A small car's door needs a fixed, clear window. It lies on the outside of the door's plastic skin, which is flat there, over an opening.

- Opening, in the plane of the skin: about 638 mm along the bottom, 326 mm up the rear, 366 mm along the top and 101 mm up the front. A slanted edge joins front and top.
- The window needs at least 15 mm of lap all round for a soft, 2 mm thick seat.
- The door's edge runs 40 mm outside the opening at front, top and rear. A rubber border must still fit between.
- The temperature can change by 40 K.
- It must not break into sharp pieces beside the driver's head.
- Left and right doors mirror each other. Two windows a year.

Because the skin is flat here, the window can be flat too. It needs no mould, and the same piece turned over fits the other door.

I rout it from 3 mm clear polycarbonate, which dents or bends where acrylic or plain glass would shatter. A pane weighs about 0.8 kg.

The outline follows the opening 23 mm further out, about 684 mm long and 372 mm high. That laps the seat with room to spare and leaves 17 mm to the door's edge for the rubber border. Three corners are rounded to 27 mm, and the two ends of the slanted edge much more.

Over 40 K the pane changes length by 684 x 65e-6 x 40 = 1.8 mm, or 0.9 mm at each end, which a soft 2 mm bead can follow. So it is bonded all round and has no screw holes from which cracks could start.

The part in build123d (millimetres):

```python
"""Side window."""

import math
from build123d import *

def cos(degrees):
    return math.cos(math.radians(degrees))


def tan(degrees):
    return math.tan(math.radians(degrees))


SKIN = 4.3
DRAFT = 1.5
SKIRT_Z = 145
HOOD_Y, HOOD_Z, HOOD_SLOPE = -200, 710, 39
FLANK_X = 641  # half width at the skirt
GLASS_X, GLASS_Y, GLASS_Z, GLASS_SPREAD, GLASS_LEAN = 548, 220, 1000, 3, 12.5  # the plane of the upper flank
DOOR_Y0 = 455
DOOR_Y1 = 1180
DOOR_Z1 = 1395
PILLAR = 68
PANE_T = 3
PANE_INSET = 3
SCREEN_R = 30
SIDE_SILL_Z, SIDE_FRAME = 1008, 18


def outline(points):
    """A face through corners (u, v) or (u, v, radius)."""
    with BuildSketch() as sketch:
        with BuildLine():
            Polyline(*[p[:2] for p in points], close=True)
        make_face()
        for u, v, radius in (p for p in points if len(p) > 2 and p[2]):
            fillet(sketch.vertices().sort_by_distance((u, v, 0))[0], radius)
    face = sketch.sketch.face()
    return face if face.normal_at().Z > 0 else -face


def inset(points, by):
    """The corners (u, v, radius) of an outline, moved inward."""
    corners = [Vector(p[0], p[1]) for p in points]
    way = math.copysign(1, sum(a.cross(b).Z for a, b in zip(corners, corners[1:] + corners[:1])))
    moved = []
    for k, (corner, point) in enumerate(zip(corners, points)):
        a, b = (corner - corners[k - 1]).normalized(), (corners[(k + 1) % len(corners)] - corner).normalized()
        shift = Vector(0, 0, way).cross(a + b) * (by / (1 + a.dot(b)))
        radius = point[2] and max(point[2] - by * math.copysign(1, a.cross(b).Z * way), 2)
        moved.append((corner.X + shift.X, corner.Y + shift.Y, radius))
    return moved


def pad(face, z0, z1, on=Plane.XY, mode=Mode.ADD):
    """A face, or its corners, extruded from z0 to z1 of a plane."""
    face = outline(face) if isinstance(face, list) else face
    extrude(on.offset(z0) * face, z1 - z0, dir=on.z_dir, mode=mode)


GLASS = Plane((GLASS_X, GLASS_Y, GLASS_Z), (tan(GLASS_SPREAD), 1, 0), (1, -tan(GLASS_SPREAD), tan(GLASS_LEAN)))


def pillar_z(y):
    """The height of the door opening's slanted edge."""
    return HOOD_Z + (y - HOOD_Y) * tan(HOOD_SLOPE) - PILLAR / cos(HOOD_SLOPE)


def glass_x(y, z):
    return GLASS_X + (y - GLASS_Y) * tan(GLASS_SPREAD) - (z - GLASS_Z) * tan(GLASS_LEAN)


def seen(view, corners):
    """Corners (y, z, radius) in the middle of the left flank's wall, as seen square to a plane."""
    points = [Vector(min(glass_x(y, z), FLANK_X - (z - SKIRT_Z) * tan(DRAFT)) - SKIN / 2, y, z) for y, z, _ in corners]
    return [(p.X, p.Y, corner[2]) for p, corner in zip(map(view.to_local_coords, points), corners)]


def doorway(z0, y1=DOOR_Y1, corner=0):
    head_y = DOOR_Y0 + (DOOR_Z1 - pillar_z(DOOR_Y0)) / tan(HOOD_SLOPE)
    return [(DOOR_Y0, z0, corner), (y1, z0, corner), (y1, DOOR_Z1, corner), (head_y, DOOR_Z1, 360), (DOOR_Y0, pillar_z(DOOR_Y0), 160)]


SIDE_EDGE = seen(GLASS, inset(doorway(SIDE_SILL_Z - SIDE_FRAME, corner=SCREEN_R + SIDE_FRAME), SIDE_FRAME))
edge = SIDE_EDGE

with BuildPart() as sheet:
    pad(inset(edge, PANE_INSET), -PANE_T, 0)

result = sheet.part
```
